In a robot's forearm, this part joins the link tube to the wrist's cast housing. Distances run from the housing's face toward the tube.

- Housing: a Ø105 socket, 18 deep. Eight radial M4 countersunk screws enter it 9 mm below the face. A rubber band covers their heads, and flange sealant goes on whatever enters the socket. A Ø4.1 hole in its floor, at radius 48.5 and midway between two screws, fixes the angle.
- Tube: aluminium, Ø108 outside, 2.5 wall. Its end stands 7 mm from the face, give or take the saw's error. Four Ø6.5 radial holes lie 31 mm from the face, in line with every second screw.
- Three leads pass through the middle.
- Load: about 230 Nm of bending at the wrist's peak torque, and 40 Nm of twist at rest.
- The tube joint is made once, in a jig, and never opened; the housing joint must come apart.
- IP54; visible from outside. 300 a year.

Everything here is round, so it is turned from thick 6061-T6 tube, and a jig places the cross holes.

One end is a 17 mm long spigot of Ø104.95 with an 89 mm bore. That leaves 8 mm of wall, enough for M4 threads right through it. A reamed hole in its end holds a 4 mm dowel, which sets the angle while the eight screws hold the joint. They come out again for service.

The other end is a sleeve, Ø116 outside and bored to 108.3, which leaves 0.15 mm all round for adhesive. It reaches 53 mm from the face and so overlaps the tube by 46 mm. At 230 Nm its wall of nearly 4 mm sees only about 7 MPa, with the pin holes counted.

Four reamed 6 mm holes line up with those in the tube. Pins in them hold the forearm together if the bond ever lets go.

The part in CadQuery (millimetres):

```python
"""Wrist collar. Z runs toward the tube, and the housing's face lies at z = -1."""

import math
import cadquery as cq

JOINT_GAP = 1  # from the housing's face to z = 0
FIT = 0.05
TUBE_GAP = 0.3

SOCKET_BORE = 105
RING_SCREW = (4, 8, -10)  # thread, count, place
DOWEL = (4, 10, 48.5)  # diameter, length, radius

TUBE = 108
SLEEVE = 116
COLLAR_PILOT = 5
WRIST_COLLAR_L = 52
TUBE_PIN = 6
TUBE_PIN_IN = 25

SPIGOT_L = 17
SPIGOT_BORE = 89


def rim(r, z):
    """Picks the circular edge of radius r at height z."""
    return lambda e: e.geomType() == "CIRCLE" and abs(e.radius() - r) < 1e-3 and abs(e.Center().z - z) < 1e-3


def radial_hole(r, z, d, depth):
    """A hole drilled inward along X from radius r."""
    return cq.Workplane("YZ", origin=(r, 0, z)).circle(d / 2).extrude(-depth)


bore = SPIGOT_BORE / 2
spigot = (SOCKET_BORE - FIT) / 2
sleeve = SLEEVE / 2
seat = (TUBE + TUBE_GAP) / 2
end = -JOINT_GAP - SPIGOT_L

result = (
    cq.Workplane("XZ")
    .polyline([
        (bore, end), (spigot, end), (spigot, -JOINT_GAP), (sleeve, -JOINT_GAP),
        (sleeve, WRIST_COLLAR_L), (seat, WRIST_COLLAR_L), (seat, COLLAR_PILOT), (bore, COLLAR_PILOT),
    ])
    .close()
    .revolve(360, (0, 0, 0), (0, 1, 0))
)
result = result.faces("<Z").chamfer(0.5)
result = result.edges().filter(rim(sleeve, -JOINT_GAP)).chamfer(0.5)
result = result.edges().filter(rim(bore, COLLAR_PILOT)).chamfer(0.5)
result = result.edges().filter(rim(sleeve, WRIST_COLLAR_L)).chamfer(1.5)
result = result.edges().filter(rim(seat, WRIST_COLLAR_L)).chamfer(0.8)

# threaded holes for the ring of screws
thread, count, place = RING_SCREW
screw_hole = radial_hole(SOCKET_BORE / 2, place, thread, (SOCKET_BORE - SPIGOT_BORE) / 2 + 0.5)
for k in range(count):
    result = result.cut(screw_hole.rotate((0, 0, 0), (0, 0, 1), 360 * k / count))

# The dowel is pressed in to 1 over half of its length.
dowel_r, dowel_depth = DOWEL[0] / 2, DOWEL[1] / 2 + 3
dowel_angle = math.radians(180 / count)
dowel_seat = (
    cq.Workplane("XZ", origin=(DOWEL[2] * math.cos(dowel_angle), DOWEL[2] * math.sin(dowel_angle), end))
    .polyline([(0, 0), (dowel_r, 0), (dowel_r, dowel_depth), (0, dowel_depth + dowel_r / math.tan(math.radians(59)))])
    .close()
    .revolve(360, (0, 0, 0), (0, 1, 0))
)
result = result.cut(dowel_seat)

# pins through the sleeve into the tube
pin_hole = radial_hole(sleeve, COLLAR_PILOT + TUBE_PIN_IN, TUBE_PIN, (SLEEVE - TUBE) / 2 + 0.5)
for k in range(4):
    result = result.cut(pin_hole.rotate((0, 0, 0), (0, 0, 1), 90 * k))
```
